We want to look down through this deck at a robot's circuit boards while it carries the sensors. Datum: its centre, x forward, y left; keep within a 240 mm circle.

- Held by M4 at (81, ±47) and M3 at (−31, ±48), (−93, ±32.5), (−93, ±52.5).
- Posts 12 × 9 pass through at (−93, ±42.5).
- Handle post: M3 at (42.5, 0), pulling up with 38 N.
- Servo body, 20 in x by 40.4 in y, centre (88, 0.1); M3 at x 83/93, 24.75 either way in y; flat lead, 3.75 × 1.25, at its −y end, in a rubber grommet 5 wide, 3.5 thick and standing 6 out.
- Rangers at (−19.5, ±103.5), (30, ±97), (74, ±70), facing ±90, ±72, ±45 degrees. Each has 2.2 mm screws 5.4 behind its face, 12 to each side, and a 9.8 × 4.5 plug dropping 18 behind.
- Lead clips: M3 at (53, −8), (−84, 60). Leads drop at (64, −15), 12 mm plug, and (−77, 44), 5 mm.

Two a year.

It must be clear, flat and full of openings, which suits laser-cut acrylic. The screw holes, 2.4 to 4.5 mm, are narrower than the 5 mm sheet is thick, so they are drilled afterwards.

The handle's pull is the main load. Between the supports at x −31 and 81, 38 N at x 42.5 gives 38 × 73.5 × 38.5/112 = 960 N mm. If only a 50 mm strip carries it, less its screw hole, that is about 5 MPa, low enough for acrylic.

The outline is a 230 mm circle. The post windows have 0.2 mm play a side, and the servo's window 0.25. A round notch at the end of that window lets the servo's flat lead pass as the body drops in, but not its grommet: folded against the body, that needs 3.5 mm, and the notch leaves 2.75. A notch big enough would leave only 1 mm of acrylic to the screw holes beside it, so the notch stays small, and whoever fits the servo first trims the grommet flush with its case, without nicking the wires. That takes away the lead's bend relief, which it can spare here: the servo's body is screwed to the deck, so the lead doesn't flex as the head turns. The ranger holes are 12 mm because the plug measures 10.8 across its corners; the head's leads get 13 mm and the handle's 6.

The part in FreeCAD (millimetres):

```python
"""Upper deck."""

import math
import FreeCAD as App
import Part
from FreeCAD import Vector

PLAY = 0.2  # a side, in printed and laser-cut pockets
M2_CLEAR = 2.4
M3_CLEAR = 3.4
M4_CLEAR = 4.5
DECK_D = 230
POST_X, POST_Y = 81, 47
FRAME_X = -27
FRAME_T = 8
FRAME_SCREWS = [(FRAME_X - FRAME_T / 2, side * 48) for side in (-1, 1)]  # low heads on washers spare the acrylic
UPPER_T = 5
RANGERS_RIGHT = [(-19.5, -103.5, -90), (30, -97, -72), (74, -70, -45)]  # x, y, heading
RANGERS = RANGERS_RIGHT + [(x, -y, -a) for x, y, a in reversed(RANGERS_RIGHT)]
HOLDER_SCREWS = [(-5.4, -12), (-5.4, 12)]
RIBBON_BACK, CABLE_HOLE_D, HEAD_HOLE_D, HANDLE_HOLE_D = -18, 12, 13, 6  # each passes its finished lead: a PH plug, a Micro-Fit plug, four ferrules
HEAD_CLIP = (53, -8)
HANDLE_CLIP = (-84, 60)
CLIP_REACH = 7
HEAD_HOLE, HANDLE_HOLE = (64, HEAD_CLIP[1] - CLIP_REACH), (HANDLE_CLIP[0] + CLIP_REACH, 44)
REAR_POST_X, REAR_POST_Y, REAR_POST_L, REAR_POST_W = -93, 42.5, 12, 9
FLANGE_SCREW_Y = 10
CLEAR_POST_X = 42.5
PAN_X = 88
PAN_Y = -10
SERVO_W = 20
SERVO_HOLE_Y = 5
PAN_L = 40.4
PAN_AXIS = 10.1
PAN_PITCH = 49.5
PAN_HOLES = [(PAN_AXIS - PAN_L / 2 + end * PAN_PITCH / 2, side * SERVO_HOLE_Y) for end in (-1, 1) for side in (-1, 1)]
LEAD_NOTCH = 5  # lets the lead pass as the servo goes into its window, once its grommet is trimmed flush


def turned(x, y, angle, u, v):
    """The point u, v of a frame that stands at x, y and is turned by angle."""
    c, s = math.cos(math.radians(angle)), math.sin(math.radians(angle))
    return x + u * c - v * s, y + u * s + v * c


REAR_POSTS = [(REAR_POST_X, side * REAR_POST_Y) for side in (-1, 1)]
FRONT_POSTS = [(POST_X, side * POST_Y) for side in (-1, 1)]
FLANGE_SCREWS = [(x, y + side * FLANGE_SCREW_Y) for x, y in REAR_POSTS for side in (-1, 1)]
PAN_BOLTS = [turned(PAN_X, PAN_Y, -90, *hole) for hole in PAN_HOLES]
RANGER_BOLTS = [turned(*ranger, *hole) for ranger in RANGERS for hole in HOLDER_SCREWS]
CABLE_HOLES = [turned(*ranger, RIBBON_BACK, 0) for ranger in RANGERS]
LEAD_HOLES = [(CABLE_HOLE_D, CABLE_HOLES), (HEAD_HOLE_D, [HEAD_HOLE]), (HANDLE_HOLE_D, [HANDLE_HOLE])]
UPPER_M3_HOLES = FLANGE_SCREWS + FRAME_SCREWS + PAN_BOLTS + [HEAD_CLIP, HANDLE_CLIP, (CLEAR_POST_X, 0)]
POST_WINDOWS = [(x, y, REAR_POST_L + 2 * PLAY, REAR_POST_W + 2 * PLAY) for x, y in REAR_POSTS]
PAN_WINDOW = (PAN_X, PAN_Y - PAN_AXIS + PAN_L / 2, SERVO_W + 0.5, PAN_L + 0.5)


def hole(d, x, y):
    """A cutter for a round hole through the deck."""
    return Part.makeCylinder(d / 2, UPPER_T + 2, Vector(x, y, -1))


deck = Part.makeCylinder(DECK_D / 2, UPPER_T)
for x, y, length, width in POST_WINDOWS + [PAN_WINDOW]:
    deck = deck.cut(Part.makeBox(length, width, UPPER_T + 2, Vector(x - length / 2, y - width / 2, -1)))
deck = deck.cut(hole(LEAD_NOTCH, PAN_X, PAN_WINDOW[1] - PAN_WINDOW[3] / 2))
for d, places in (*LEAD_HOLES, (M4_CLEAR, FRONT_POSTS), (M3_CLEAR, UPPER_M3_HOLES), (M2_CLEAR, RANGER_BOLTS)):
    deck = deck.cut([hole(d, x, y) for x, y in places])

result = deck.removeSplitter()
Part.show(result)
```
